- Closes the front of a box in which a vertical ram slides, and carries the ram's drive.
- Datum: middle of the box front; x right, z up, in mm.
- Side plates: 238 over their outer faces, 400 high, with M8 threads at x ±109, z ±55 and ±165.
- Drive: its pinion, 89 in diameter, passes through at (-20.9, 81), entering 5 further left before it is drawn into mesh. Its mounting plate takes M6 screws in three columns 45 apart and two rows 156 apart about that point. A draw bar takes M6 screws at (64.1, 24) and (64.1, 138).
- Lock: a 12 mm pin goes through at (0, -160) into the ram, and bears 1.9 kN.
- Pinion force 3.6 kN vertically, 5.2 kN when the brake stops it.
- 100 a year.

Everything the drive does to the ram comes back through this plate, so I make it 20 mm thick, 238 x 400 mm to cover both side plates. The M6 holes are tapped right through. Eight counterbored M8 screws join it to the sides; at roughly 20 kN each, their friction holds about 24 kN against 5.2.

The pinion needs a way in while it is out of mesh. A round hole for both positions would be bigger than necessary, so the opening is a slot 94 mm high and 99 mm wide, its middle 2.5 mm left of the final axis. That leaves about 2.5 mm round the pinion in either place.

For the lock pin there is a slot 22 mm wide and 14 mm high. The width forgives sideways error, and the lower edge carries the pin.

S235 plate, milled for the flat seat and true hole positions, then painted.

The part in build123d (millimetres):

```python
"""Front plate, drawn lying on its rear face: y here is the brief's z, and the middle of the box front is at (475, 956)."""

import math
from build123d import *

CLEAR = {4: 4.5, 5: 5.5, 6: 6.6, 8: 9, 10: 11}
CBORE = {4: 8, 5: 10, 6: 11, 8: 14.5, 10: 18}
SINK = {4: 5, 5: 6, 6: 7, 8: 9, 10: 11}


def row(middle, pitch, count):
    return [middle + (k - (count - 1) / 2) * pitch for k in range(count)]


Z_GUIDE = dict(w=28, h=23, pitch=80, block_w=60, block_h=42, steel=70, square=40, thread=8, deep=10, gap=10)
RACK_PITCH = 20 / 3  # along the rack: 200 mm to 30 teeth
RACK_HOLE = 8
RACK_LINE = 22
Z_TEETH = 40


def pitch_r(teeth):
    return teeth * RACK_PITCH / (2 * math.pi)


BEAM_Z = 851
PLATE_T = 20
BOX_Z = BEAM_Z + 105
BOX_H = 400
SIDE_T = 20
RAM_X = 475
RAM = 120
SEAT_DEEP = 3
SEAT = RAM / 2 - SEAT_DEEP
BOX_IN = SEAT + Z_GUIDE["block_h"]
BOX_W = 2 * (BOX_IN + SIDE_T)
EDGE_X = 109
EDGE_Z = row(BOX_Z, 110, 4)
EDGE_SCREWS = [(RAM_X + s * EDGE_X, z) for s in (-1, 1) for z in EDGE_Z]
MESH_ROOM = 5  # the drives come in this far out of mesh
Z_PINION_HOLE = 94
Z_RACK_X = RAM_X + 35.5
Z_DRIVE = (Z_RACK_X + RACK_HOLE - RACK_LINE - pitch_r(Z_TEETH), BOX_Z + 81)
LOCK_Z = BOX_Z - 160
LOCK_SLOT = (22, 14)
Z_MOUNT = dict(size=(130, 180), rows=156, pitch=45, slot=23, angle=0, draw=60, bar=140, bar_holes=114)
BAR_W = 20
BAR_GAP = 10
Z_BAR = (Z_DRIVE[0] + Z_MOUNT["size"][0] / 2 + BAR_GAP + BAR_W / 2, Z_DRIVE[1])


def mount_screws(mount, x=0, y=0):
    return [(x + u, y + v) for u in row(0, mount["pitch"], 3) for v in row(0, mount["rows"], 2)]


Z_BAR_SCREWS = [(Z_BAR[0], z) for z in row(Z_BAR[1], Z_MOUNT["bar_holes"], 2)]
RIGHT = (1, 0, 0)
REAR = (0, 1, 0)
UP = (0, 0, 1)


def facing(at, way, x=None):
    """A place whose z points that way."""
    return Location(Plane(at, x_dir=x or (RIGHT if way[0] == 0 else REAR), z_dir=way))


def on_face(points, z, way=UP):
    return Locations(*[facing((x, y, z), way) for x, y in points])


def counterbored(d, clear=None):
    CounterBoreHole((clear or CLEAR[d]) / 2, CBORE[d] / 2, SINK[d])


with BuildPart() as plate:
    with BuildSketch():
        with Locations((RAM_X, BOX_Z)):
            Rectangle(BOX_W, BOX_H)
        with Locations((Z_DRIVE[0] - MESH_ROOM / 2, Z_DRIVE[1])):
            SlotCenterToCenter(MESH_ROOM, Z_PINION_HOLE, mode=Mode.SUBTRACT)
        with Locations((RAM_X, LOCK_Z)):
            SlotOverall(*LOCK_SLOT, mode=Mode.SUBTRACT)
    extrude(amount=PLATE_T)
    with on_face(EDGE_SCREWS, PLATE_T):
        counterbored(8)
    with on_face(mount_screws(Z_MOUNT, *Z_DRIVE) + Z_BAR_SCREWS, PLATE_T):
        Hole(6 / 2)

result = plate.part
```
